A toy robot's arm hangs on this shaft, which also carries a slipping clutch inside the torso. Distances are from the torso's mid-plane outward. The torso halves close round it in two 12.2 mm bearings, from 32.45 to 33.75 mm and from about 39.5 to 42.2 mm. Outside, the shoulder's shell, also in halves, has a 15.3 mm square hole in its wall from 44 to 45.8 mm, and behind that a pocket 20.6 x 15.4 mm up to 48.5 mm. Inside, a crank with a 5.2 mm bore turns freely from 11.6 to 15.2 mm. Next, up to 19.5 mm, a ring with an 8.2 mm bore and flats 6.4 mm apart must turn with the shaft but slide along it. A spring, 11 mm outside and 8.6 mm inside, presses ring and crank inward with 14 N and needs 11 mm of length. The arm may be pulled straight out with 70 N; a pull on the hand bends the shaft with 1 N m at the bearing. 200,000 a year.

Most diameters follow from a neighbour, so the work is to order them so that the loads stay short. I mould the shaft in acetal, which runs in the torso without a bush.

From inside out: a 5 mm end for the crank, an 8 mm stem with two flats for the ring, a 14.8 mm collar, the 12 mm journal, a second collar, and a square key with ears that the shoulder's halves trap.

The inner collar does two jobs. The spring stands on it, and a pull on the arm brings it up against the torso's bearing. A washer-head screw in the 5 mm end holds the crank, so the spring's 14 N stays within the shaft and doesn't rub on the torso.

The shaft is cored from both ends to keep the walls even. The journal is left about 1.8 mm thick from 33.9 mm outward, and 1,000 N mm on 126 mm³ gives 8 MPa. Under the inner collar and the inner bearing a web 3.4 mm thick remains, which can sink; a wide core 1.6 mm deeper brings it to 1.8 mm. The journal lies between two collars, so the tool needs a pair of slides there.

The model, in build123d:

```python
"""Shoulder shaft."""

import math
from itertools import accumulate
from build123d import *

RIB_DRAFT = 0.6
PLAY = 0.2  # end play of the crank on the shaft
LEAD_IN = 0.3
PILOT_D = 1.8
LEVER_X = (11.6, 14.6)
SHAFT_D, SHAFT_FLATS, SHAFT_JOURNAL_D, SHAFT_END_D = 8, 6.2, 12, 5
SHAFT_X = (LEVER_X[0], 15.8, 32.1, 42.4, 44.1, 46, 48.4)  # end, one not used here, journal, collar, key, ears, head
SHAFT_KEY, SHAFT_EARS = 15.2, 20.4
CLUTCH_X = 15.2
SPRING_SEAT_D, SPRING_SEAT_T = 14.8, 1.6  # the shaft's inner collar, which also takes a pull on the arm


def along_x(u, v, h):
    return Vector(h, u, v)


def tan(degrees):
    return math.tan(math.radians(degrees))


def box(u0, u1, v0, v1, r=0):
    return [(u0, v0, r), (u1, v0, r), (u1, v1, r), (u0, v1, r)]


def rounded_slot(half_length, half_height, at=(0, 0), r=6):
    return box(at[0] - half_length, at[0] + half_length, at[1] - half_height, at[1] + half_height, r)


def lofted(wires, ruled=False):
    """A loft whose flat faces are true planes."""
    faces = Solid.make_loft(wires, ruled).faces()
    return Solid(Shell([Face(f.outer_wire()) if f.geom_type != GeomType.PLANE and f.is_planar else f for f in faces]))


def contour(frame, points, h, inset=0, smooth=False):
    """The closed outline through points (u, v, corner radius), drawn in by inset."""
    spots = [Vector(p[0], p[1]) for p in points]
    ring = list(zip(spots[-1:] + spots[:-1], spots, spots[1:] + spots[:1]))
    turn = math.copysign(1, sum(p.cross(b).Z for _, p, b in ring))
    corners = []
    for (a, p, b), given in zip(ring, points):
        into, out = (p - a).normalized(), (b - p).normalized()
        mitre = Vector(-into.Y - out.Y, into.X + out.X) * (turn / (1 + into.dot(out)))
        p, bend = p + (mitre.normalized() if smooth else mitre) * inset, math.acos(max(-1, min(1, into.dot(out))))
        if len(given) > 2 and given[2]:
            r = max(given[2] - inset * math.copysign(1, into.cross(out).Z) * turn, 0.3)
            leg, sag = r * math.tan(bend / 2), r / math.cos(bend / 2) - r
            corners.append([p - into * leg, p + (out - into).normalized() * sag, p + out * leg])
        else:
            corners.append([p])
    corners = [[frame(q.X, q.Y, h) for q in corner] for corner in corners]
    if smooth:
        steps, spots, cut = [0, *accumulate((b - p).length for _, p, b in ring)], [c[0] for c in corners * 2], len(ring) // 2
        way = lambda k: (spots[k + 1] - spots[k - 1]).normalized()
        return Wire([Edge.make_spline(spots[a:b + 1], [way(a), way(b)], parameters=steps[a:b + 1], scale=False) for a, b in ((0, cut), (cut, len(ring)))])
    edges = []
    for corner, following in zip(corners, corners[1:] + corners[:1]):
        edges += [Edge.make_three_point_arc(*corner)] if len(corner) > 1 else []
        edges.append(Edge.make_line(corner[-1], following[0]))
    return Wire(edges)


def pad(frame, points, profile, smooth=False, ruled=True):
    """An outline raised through the steps (h, inset) of a profile."""
    return lofted([contour(frame, points, h, inset, smooth) for h, inset in profile], ruled)


def prism(frame, points, root, tip, grow=0, draft=RIB_DRAFT, smooth=False):
    """An outline that has its size at the root and narrows toward the tip."""
    return pad(frame, points, [(root, -grow), (tip, abs(tip - root) * tan(draft) - grow)], smooth)


def turned(frame, at, profile):
    """A round feature about the frame's height through at, from its steps (h, diameter)."""
    origin, axis = frame(*at, 0), frame(*at, 1) - frame(*at, 0)
    out = Plane(origin, z_dir=axis).x_dir.rotate(Axis((0, 0, 0), axis), 35)
    points = [(profile[0][0], 0), *(step for step in profile if step[1]), (profile[-1][0], 0)]
    section = Face(Wire.make_polygon([origin + axis * h + out * (d / 2) for h, d in points]))
    return Solid.revolve(section, 360, Axis(origin, axis))


def core_pin(frame, at, mouth, end, d):
    """A cored hole of diameter d at its mouth, with draft where it is deep."""
    depth = abs(end - mouth)
    return turned(frame, at, [(mouth, d), (end, d - 2 * depth * tan(RIB_DRAFT) * (depth > 3.2))])


def common(a, b):
    """What two shapes share."""
    solids = [solid for part in a.intersect(b) for solid in part.solids()]
    return solids[0] if len(solids) == 1 else Compound(solids)


end, _, journal, collar, key, ears, head = SHAFT_X
with BuildPart() as shaft:
    add(turned(along_x, (0, 0), [(end, SHAFT_END_D - 0.6), (end + 0.3, SHAFT_END_D), (CLUTCH_X + PLAY, SHAFT_END_D)]))
    tip, seat = CLUTCH_X + PLAY, journal - SPRING_SEAT_T
    stem = turned(along_x, (0, 0), [(seat, SHAFT_D), (tip + LEAD_IN, SHAFT_D - 0.3), (tip, SHAFT_D - 0.9)])
    add(common(stem, pad(along_x, rounded_slot(SHAFT_D, SHAFT_FLATS / 2, r=0), [(seat, -0.1), (tip + LEAD_IN, 0.06), (tip, 0.06 + LEAD_IN)])))
    add(turned(along_x, (0, 0), [(seat, SPRING_SEAT_D - 0.05), (journal - 0.05, SPRING_SEAT_D), (journal, SHAFT_JOURNAL_D), (collar, SHAFT_JOURNAL_D), (collar + 0.05, SHAFT_KEY - 0.25), (key, SHAFT_KEY - 0.2)]))
    add(prism(along_x, rounded_slot(SHAFT_KEY / 2, SHAFT_KEY / 2, r=3), key, ears, draft=0))
    add(prism(along_x, rounded_slot(SHAFT_EARS / 2, SHAFT_KEY / 2, r=3), ears, head, draft=0))
    add(turned(along_x, (0, 0), [(head + 1, 11.2), (collar + 2, 11), (collar + 1, 8.6), (journal + 1.8, 8.3), (journal + 1.8, 3.6), (end + 8, 3.3)]), mode=Mode.SUBTRACT)
    add(core_pin(along_x, (0, 0), end - 0.3, end + 6.6, PILOT_D), mode=Mode.SUBTRACT)

result = shaft.part
```
